The pad is the gripping face of a robot finger: it presses on parts with up to 36 N, must hold 1.5 kg between two fingers by friction, and lets a touch move magnets toward sensor chips behind it. It belongs to a nylon plate 1.5 thick, which may be given any window; the plate's front is depth 0, and it reaches from 11.3 to 71.2 above the finger's underside and narrows to 15.2 at the top. Behind it a land 0.8 thick, 11.6 wide at its narrowest and from 12.2 to 70.8, carries the sensor board at depth 2.3. Eight magnets, 2 across and 1 long, stand on the centre line from 18 to 67 at a pitch of 7, with their fronts at depth 0.3; 600 pads a year, replaced when worn.

Silicone gives both the friction and the soft bed for the magnets. It bonds poorly to nylon, so the pad is moulded through the plate and keyed there.

The face is 14.6 wide, 59.6 long and 1.5 proud, just inside the narrow end of the plate. Its front edges are rounded by 0.5, so parts don't peel them.

A core 8 wide runs through the plate from 14.5 to 69.2 and takes in all eight magnets. Behind the plate it widens by 0.8 all round, in a lip 0.8 thick that ends flush with the land. The lip is 9.6 wide and leaves 1 mm of the 11.6 land on each side.

Eight holes, 2.05 across, open toward the board and end at depth 0.3. Each magnet thus has 1.8 of silicone in front and 1.0 of free space behind, into which a touch can push it. Open holes on one side also suit a simple two-plate mould.

CAD program (CadQuery, mm):

```python
"""Pad. Moulded through the pad plate's window, flush with the land behind.

Lies on its face: x across, y up from the finger's underside, z into the finger from the plate's front.
"""

import cadquery as cq

FINGER_H = 73
PANEL_Z = 10.9
PANEL_T = 1.5
PANEL_RIM = 0.8
SEAM = 0.4
TOP_SEAM = 1
PAD_W = 15
PAD_T = 1.5
CORE_W, CORE_Z, LIP, LIP_T = 8, (14.5, 69.2), 0.8, 0.8  # the pad's soft core, and the lip that keys it behind the plate
TAXEL_ZS, TAXEL_X, PAD_MAGNET_D = [18 + 7 * k for k in range(8)], 0.3, 2  # magnets over the Hall chips, up to the tip


def pad_core(more, z, height):
    return (
        cq.Workplane("XY", origin=(0, sum(CORE_Z) / 2, z))
        .rect(CORE_W + 2 * more, CORE_Z[1] - CORE_Z[0] + 2 * more)
        .extrude(height)
        .edges("|Z")
        .fillet(2 + more)
    )


z0, z1 = PANEL_Z + SEAM + 0.1, FINGER_H - PANEL_RIM - TOP_SEAM - 0.2
pad = (
    cq.Workplane("XY", origin=(0, (z0 + z1) / 2, 0))
    .rect(PAD_W - 0.4, z1 - z0)
    .extrude(-PAD_T)
    .edges("|Z")
    .fillet(1)
    .faces("<Z")
    .edges()
    .fillet(0.5)
)
pad = pad.union(pad_core(0, 0, PANEL_T)).union(pad_core(LIP, PANEL_T, LIP_T))

magnets = (
    cq.Workplane("XY", origin=(0, 0, TAXEL_X))
    .pushPoints([(0, z) for z in TAXEL_ZS])
    .circle((PAD_MAGNET_D + 0.05) / 2)
    .extrude(PANEL_T + LIP_T)
)

result = pad.cut(magnets)
```
